A double scissor lift's lower and upper stages are hinged together by two shafts across the cart, one at the front and one at the rear.

Each side, measured from the middle of the shaft:
- rear only: a bush in a supporting tube, from 215 to 245 mm;
- inner arm, 250 to 300 mm;
- outer arm, 330 to 380 mm, its bush flange ending at 382 mm;
- then 0.5 mm of play and a shim pack of nominally 5 mm.

All bushes are dry composite, 35 mm bore. One design must serve both places.

Loads a side: rear 50 kN on the inner arm, carried by the tube and outer arm; front 10 kN from inner to outer arm. Slow swinging. The front shaft's middle is exposed to damp air. It is pushed in from one side. Needed: 80 a year.

At the rear, the inner arm loads the shaft between two supports 125 mm apart. The moment is 50 kN x 45 x 80 / 125 = 1.4 kN m, about 345 MPa with point loads. At the front the arms' middles are 80 mm apart, so 10 kN gives 0.8 kN m, 200 MPa in the middle. Tempered 42CrMo4 takes both at 35 mm.

The shaft is a bar 785 mm long, ground to 34.92 mm and induction hardened for the dry bushes. With no head it is the same from either end. A circlip groove at 387.5 mm from the middle holds each side: 382 + 0.5 + 5.

The exposed middle needs paint, yet has to pass through 35 mm bushes. So the central 410 mm is relieved to 34.4 mm, which leaves 0.3 mm a side for the coat. It ends 10 mm short of the innermost bush, so every bush runs on bare, hard steel.

At the front, which has no tube, the paint stops short: the shaft is bare from 205 mm to the inner arm's bush flange at 248 mm. Front and rear, it is also bare in the gap between the arms and at its ends. Damp air will rust it there, right beside the bushes. Brush these places with anti-corrosion wax once the shaft is in, and renew it at each service.

The part in CadQuery (millimetres):

```python
"""Stage shaft."""

import cadquery as cq

ARM_T = 50
PIN_D = 35
PIN_PLAY = 0.08
PIN_TAIL = 5
PIN_CLIP = (PIN_D, 33, 1.5, 1.6, 3.9, 5.6, 5)
BUSH_LIP = 2
SHAFT_WAIST, WAIST_L = 34.4, 410  # the painted middle of a through shaft passes the bushes
END_PLAY = 0.5
WASHER_T = 5  # a shim pack under every circlip takes up the plates' and welds' tolerance
OUTER_ARM = 330
ARM_FACE = OUTER_ARM + ARM_T
STAGE_CLIP = ARM_FACE + BUSH_LIP + END_PLAY + WASHER_T
EDGE = 1  # lead-in chamfer


def ring(outside, inside, length):
    return cq.Workplane("XY").circle(outside / 2).circle(inside / 2).extrude(length)


def clip_groove(clip):
    return ring(clip[0] + 2, clip[1], clip[3])


clip_at = STAGE_CLIP

half = clip_at + PIN_TAIL
shaft = (
    cq.Workplane("XY")
    .circle((PIN_D - PIN_PLAY) / 2)
    .extrude(half, both=True)
    .faces("<Z or >Z")
    .edges()
    .chamfer(EDGE)
    .cut(ring(PIN_D, SHAFT_WAIST, WAIST_L).translate((0, 0, -WAIST_L / 2)))
    .cut(clip_groove(PIN_CLIP).translate((0, 0, clip_at)))
    .cut(clip_groove(PIN_CLIP).translate((0, 0, -clip_at - PIN_CLIP[3])))
)

result = shaft
```
